- Clamps the fixed shaft of a robot's hub motor up against its mount, so that the shaft can neither turn nor tilt.
- Datum: shaft axis, at the middle of the mount's 28 mm width.
- Shaft: 15 mm diameter, flats 12 mm apart above and below, along the whole width.
- The mount's underside lies 0.5 mm above the axis. A slot in it, 15.2 mm wide and 5.5 mm deep, bears on the shaft's upper flat. It has four M5 threads, 12 mm deep, at ±12.5 mm fore and aft and ±7 mm along the shaft.
- Torque: 3 N m steady, 8 N m peak, both ways. The wheel also tilts the shaft with up to 11.6 N m.
- Room: stop washers leave 21 mm ahead of the axis and 21 mm behind, and the cap must pass between them. The wheel turns 16 mm outboard. Stay within 27 mm below the axis, screw heads included.
- Wet floor close below. 3,000 a year.

It has to press on the flat, not on the mount. The top face therefore stops 0.5 mm below the axis, which leaves a 1 mm gap to the mount, and the 5.5 mm deep slot bears on the lower flat. All the screws' pull then goes into the shaft.

At 8 N m the flat pushes on one side with about 8/0.006 = 1.3 kN. Taken midway between screw rows 25 mm apart, that bends the 9.5 mm left under the slot to about 20 MPa. Tilting adds less than that again.

The screws' own pull bends the cap far more. At 2.5 N m each screw pulls with about 2.5/(0.2 x 0.005) = 2.5 kN. A row's 5 kN acts 10.25 mm outside the middle of its half of the 9 mm wide flat, which gives 5000 x 10.25/421 = 122 MPa. With torque and tilting that comes to 160 MPa at most, and 6061-T6 yields at 240 MPa or more. So set the screws to 2.5 N m, with thread-locker: the 5.5 N m usual for M5 would bend the cap to about 270 MPa. The 10 kN of all four is enough, as 8/0.003 = 2.7 kN keeps the flats pressed over their whole width against the torque, and 11.6/0.0093 = 1.2 kN over their whole length against tilting.

The cap is 38 mm long and passes between the washers with 2 mm on each side. It is sawn from flat bar, and slot and holes are milled in one set-up. Through holes of 5.5 mm take M5 x 25 screws, which reach 9 mm into the mount.

CAD program (FreeCAD, mm):

```python
"""Axle cap. z = 0 is its top face, 0.5 mm below the shaft's axis; x runs fore and aft, y along the shaft."""

import FreeCAD as App
import Part
from FreeCAD import Vector

CAP_SIZE = (38, 28, 15)
CAP_SCREWS = [(x, y) for x in (-12.5, 12.5) for y in (-7, 7)]
AXLE_SLOT = (15.2, 5.5)

part = Part.makeBox(*CAP_SIZE, Vector(-CAP_SIZE[0] / 2, -CAP_SIZE[1] / 2, -CAP_SIZE[2]))
slot = Part.makeBox(AXLE_SLOT[0], CAP_SIZE[1], AXLE_SLOT[1], Vector(-AXLE_SLOT[0] / 2, -CAP_SIZE[1] / 2, -AXLE_SLOT[1]))
holes = [Part.makeCylinder(5.5 / 2, CAP_SIZE[2], Vector(x, y, -CAP_SIZE[2])) for x, y in CAP_SCREWS]

result = part.cut([slot, *holes]).removeSplitter()
Part.show(result)
```
